Two 11.94 mm pivot pins, 78.5 mm apart, must be tied together in a hand tube bender, 4,000 a year, against a pull of 2.1 kN that acts 11 mm in front of this part's front face. It swings in a 10 mm deep recess behind the bender's body, where one stop edge lies 13.5 mm from the first pin's axis, and a second, in line with that axis, is straight only between 15 and 23 mm from it and must end the swing when square to the line of pins. On the second pin turns a handle with a lug 8 mm deep: closed, the lug's flat side rests 13.5 mm from the line of pins, and when the handle has opened 110° the lug's other side, 8 mm off the pin's axis and starting 13.5 mm along it, must be stopped.

The profile is flat, so I laser-cut it from 9.53 mm C45 plate, which fits the 10 mm recess, and zinc plate it. The body is 27 mm wide with round ends, so its straight edges meet the first stop and the closed lug at 13.5 mm.

Because the pull acts in front, the link bends as well as stretches. The lever to its middle is 15.8 mm, and across a pin hole the section modulus is 15 x 9.53²/6 = 227 mm³, so the stress is 145 MPa, plus 15 MPa of tension. C45 yields above 300 MPa.

A tooth beside the first pin reaches 23 mm out, past the recess's 15 mm clearance, and its square side ends the swing. A spur at the second pin reaches 20 mm out and catches the opened lug; its root has a 4 mm radius. Both holes are drilled and reamed to 12 mm in one jig, which keeps their spacing, and chamfered 0.3 mm on the side where the pins enter.

The part in FreeCAD (millimetres):

```python
"""Link."""

import math

import FreeCAD as App
import Part
from FreeCAD import Vector

LINK_L, LINK_W, LINK_T = 78.5, 27, 9.53
SHOE_BACK = 110
TOOTH_L = 23
TOOTH_ROOT = 15
TOOTH_TIP = 6
SPUR_L, SPUR_TIP, SPUR_ROOT, SPUR_R = 20, 4, 45, 4  # stops the opened handle by its lug, clear of the other hand
BORE_D = 12
BORE_CHAMFER = 0.3
LUG_Y = -8


def on(place, x, y):
    return place.multVec(Vector(x, y, 0))


def polar(r, angle):
    return r * math.cos(math.radians(angle)), r * math.sin(math.radians(angle))


def prism(points):
    return Part.Face(Part.makePolygon([*points, points[0]])).extrude(Vector(0, 0, -LINK_T))


TOOTH = [
    Vector(0, -LINK_W / 2, 0),
    Vector(0, -TOOTH_L, 0),
    Vector(TOOTH_TIP, -TOOTH_L, 0),
    Vector(TOOTH_ROOT, -LINK_W / 2, 0),
]
OPENED = App.Placement(Vector(LINK_L, 0, 0), App.Rotation(Vector(0, 0, 1), SHOE_BACK - 90))  # the bending handle on its back stop
SPUR = [on(OPENED, *p) for p in (polar(LINK_W / 2, SPUR_ROOT), (SPUR_L, LUG_Y + SPUR_TIP), (SPUR_L, LUG_Y), (math.sqrt(LINK_W**2 / 4 - LUG_Y**2), LUG_Y))]

r = LINK_W / 2
outline = Part.Wire([
    Part.LineSegment(Vector(0, -r, 0), Vector(LINK_L, -r, 0)).toShape(),
    Part.Arc(Vector(LINK_L, -r, 0), Vector(LINK_L + r, 0, 0), Vector(LINK_L, r, 0)).toShape(),
    Part.LineSegment(Vector(LINK_L, r, 0), Vector(0, r, 0)).toShape(),
    Part.Arc(Vector(0, r, 0), Vector(-r, 0, 0), Vector(0, -r, 0)).toShape(),
])
link = Part.Face(outline).extrude(Vector(0, 0, -LINK_T))
link = link.fuse(prism(TOOTH)).removeSplitter()
link = link.fuse(prism([Vector(LINK_L, 0, 0), *SPUR[::-1]])).removeSplitter()

corner = SPUR[-1] + Vector(0, 0, -LINK_T / 2)
edge = min(link.Edges, key=lambda e: e.CenterOfMass.distanceToPoint(corner))
link = link.makeFillet(SPUR_R, [edge])

for x in (0, LINK_L):
    link = link.cut(Part.makeCylinder(BORE_D / 2, LINK_T, Vector(x, 0, -LINK_T)))
    link = link.cut(Part.makeCone(BORE_D / 2, BORE_D / 2 + BORE_CHAMFER, BORE_CHAMFER, Vector(x, 0, -BORE_CHAMFER)))

result = link
Part.show(result)
```
